Each end of a travelling bridge is driven by a pinion on a fixed rack. This part hangs the gearbox from the bridge's lower bar. Datum: the rail's centre line and the drive's middle along the runway.

- Bar above: 100 mm wide, flat underneath, with oversize holes for M10 bolts at ±30 across and ±45 along. The mesh is set by sliding there.
- Gearbox: stands on top with its axis 110 mm inward; 70 mm pilot, four M8 threads on a 100 mm circle at 45°. The pinion hangs below.
- Felt greasing wheel: 40 mm across, on an M8 axle inward of the pinion, and touching its teeth.
- Position switch: M12 × 1 barrel, 62 mm outward.
- Rail and rack tops lie 26 mm below the bar. A guide block begins 74 mm along.
- Tooth force, 72 mm inward of the datum: 3.6 kN along the runway, either way, with 1.3 kN pushing inward.
- 24 a year, for both sides of 12 machines.

Everything here hangs from one flat face, so a flat plate does it: S235, 15 mm thick, laser-cut and zinc plated. That leaves 11 mm over rail and rack. The width of 136 mm stays 6 mm short of the guide block.

Only the gearbox's seat needs accuracy. It is bored to 70 mm on the mill, with a 0.5 mm lead-in. The gearbox screws are countersunk from below, so no heads stand out over the rack.

The bolts' holes are threaded in the plate, so the mesh can be set from above with one spanner. The tooth force twists the plate about them: 3.6 kN × 72 mm = 259 N m. At 54 mm radius this is 1.2 kN a bolt, plus 1.0 kN direct, which their clamping must hold.

Both plates have the switch's thread, so one piece serves either side.

The felt wheel's axle sits 170.4 mm inward, 60.4 mm from the pinion's axis. Their radii of 20 and 41.4 mm add up to 61.4 mm, so the felt is pressed 1 mm onto the teeth. With a running gap of even 0.3 mm, at 61.7 mm, the wheel would neither turn nor grease them.

The part in CadQuery (millimetres):

```python
"""X drive plate."""

import math
import cadquery as cq

CLEAR = {4: 4.5, 5: 5.5, 6: 6.6, 8: 9, 10: 11, 12: 13.5, 16: 17.5, 20: 22}  # ISO 273, medium
SUNK_HEAD = 2.24  # ISO 10642: head diameter over thread diameter
LEAD_IN = 0.5  # chamfer of bores, spigots and shaft ends
X_MESH = dict(module=10 / math.pi, teeth=24, face=28, bar=29, screw=8, head=14, sunk=12, edge=9, pitch=250)
FELT_D = 40
MOTOR_130 = dict(frame=130, long=230, flange=12, pilot=110, circle=145, screw=8, shaft=24, out=50, key=(8, 3))
GEARBOX_115 = dict(motor=MOTOR_130, d=115, body=100, long=140, pilot=70, circle=100, screw=8)
FLANGE_W = 150
X_PITCH_LINE = FLANGE_W / 2 - X_MESH["module"]  # inward from the rail
X_CAM_OUT = 62
X_PINION_IN = X_PITCH_LINE + X_MESH["module"] * X_MESH["teeth"] / 2
X_DRIVE_PLATE, X_DRIVE_PLATE_T, X_DRIVE_SCREWS = (-80, 190, 136), 15, (60, 90)
FELT_PRESS = 1  # the teeth sink so far into the felt, to turn it and take its grease


def tip_radius(mesh):
    return mesh["module"] * (mesh["teeth"] + 2) / 2


def felt_reach(mesh):
    return tip_radius(mesh) - FELT_PRESS + FELT_D / 2


def gearbox_seat(body, gearbox, t, about=(0, 0)):
    """The gearbox stands on top; its screws are sunk into the underside."""
    screw = gearbox["screw"]
    return (
        body.faces(">Z")
        .workplane(origin=(*about, t))
        .hole(gearbox["pilot"])
        .faces(">Z")
        .edges(cq.selectors.RadiusNthSelector(-1))
        .chamfer(LEAD_IN)
        .faces("<Z")
        .workplane(origin=(*about, 0))
        .polarArray(gearbox["circle"] / 2, 45, 360, 4)
        .cskHole(CLEAR[screw], SUNK_HEAD * screw, 90)
    )


outer, inner, w = X_DRIVE_PLATE
plate = (
    cq.Workplane("XY")
    .center((outer + inner) / 2, 0)
    .rect(inner - outer, w)
    .extrude(X_DRIVE_PLATE_T)
    .edges("|Z")
    .fillet(12)
)
plate = (
    plate.faces(">Z")
    .workplane(origin=(0, 0, X_DRIVE_PLATE_T))
    .rarray(*X_DRIVE_SCREWS, 2, 2)
    .hole(10)
    .faces(">Z")
    .workplane(origin=(X_PINION_IN + felt_reach(X_MESH), 0, X_DRIVE_PLATE_T))
    .hole(8)
    .faces(">Z")
    .workplane(origin=(-X_CAM_OUT, 0, X_DRIVE_PLATE_T))
    .hole(12)
)
plate = gearbox_seat(plate, GEARBOX_115, X_DRIVE_PLATE_T, (X_PINION_IN, 0))

result = plate
```
